Hot air from a drone's radiator rises in a duct and leaves through cross slits in the cowl above. These vanes turn it aft into the slits. About 0.28 m³/s leaves through seven slits of 12 x 166 mm at 37 mm pitch, with one vane under each. We need 35 a year.

A vane stands at 55° to the horizontal, its top aft. The datum is the middle of its top edge, just under the cowl. Seen square to the vane, the cowl lets the top edge fall toward the sides by 35 mm x (y/112)^2.4, with y in mm from the middle. The duct's side plates are 0.61 mm thick, with inner faces 112 mm from the middle. Each has a slot, 15.2 x 0.7 mm, centred 49 mm down the vane. The radiator's core comes as close as 64 mm down.

The air passes at about 20 m/s (0.28 m³/s through 0.014 m²), so the load is only a few newtons and a flat sheet will do. I cut it by laser from 0.61 mm 5052, which fits the 0.7 mm slots and needs no bend.

At 37 mm pitch and 55° the passage between two vanes is about 30 mm wide. A vane 40 mm deep in the middle is longer than that, so it guides the air instead of merely splitting it.

The top edge follows the cowl's curve. The bottom edge follows only half of it. With the full curve the ends would reach 75 mm down and hit the radiator; this way they stop at 57.5 mm.

A 15 mm tab on each end reaches 2 mm out, through the side plate, and sets height and angle without a jig. The vane is the same left and right, so it can't be fitted the wrong way round.

CAD program (FreeCAD, mm):

```python
"""Louvre vane."""

import math
import FreeCAD as App
import Part
from FreeCAD import Vector

FULLNESS = (2.4, 2.5)
VANE_CHORD = 40
SHEET = 0.61
RADIATOR_HALF = 112


def spread(start, end, step):
    """Even steps from start to end, no longer than step."""
    count = max(math.ceil(abs(end - start) / step), 1)
    return [start + (end - start) * k / count for k in range(count + 1)]


def spline(points):
    """The edge of a smooth curve through these points."""
    curve = Part.BSplineCurve()
    curve.interpolate([Vector(x, y, 0) for x, y in points])
    return curve.toShape()


VANE_DROOP, VANE_TAB, VANE_TAB_DOWN = 35, 15, 49

top = [(y, -VANE_DROOP * abs(y / RADIATOR_HALF) ** FULLNESS[0]) for y in spread(-RADIATOR_HALF, RADIATOR_HALF, 16)]
bottom = [(y, z / 2 - VANE_CHORD) for y, z in reversed(top)]

# One end of the vane with its tab, from the top curve down to the bottom one
end = [
    (RADIATOR_HALF, top[-1][1]),
    (RADIATOR_HALF, -VANE_TAB_DOWN + VANE_TAB / 2),
    (RADIATOR_HALF + 2, -VANE_TAB_DOWN + VANE_TAB / 2),
    (RADIATOR_HALF + 2, -VANE_TAB_DOWN - VANE_TAB / 2),
    (RADIATOR_HALF, -VANE_TAB_DOWN - VANE_TAB / 2),
    (RADIATOR_HALF, bottom[0][1]),
]
right = Part.makePolygon([Vector(x, y, 0) for x, y in end])
left = Part.makePolygon([Vector(-x, y, 0) for x, y in reversed(end)])

profile = Part.Face(Part.Wire([spline(top), *right.Edges, spline(bottom), *left.Edges]))

# Half the sheet to each side of the profile
upper = profile.extrude(Vector(0, 0, SHEET / 2))
lower = profile.extrude(Vector(0, 0, -SHEET / 2))
vane = upper.fuse(lower).removeSplitter()

result = vane
Part.show(result)
```
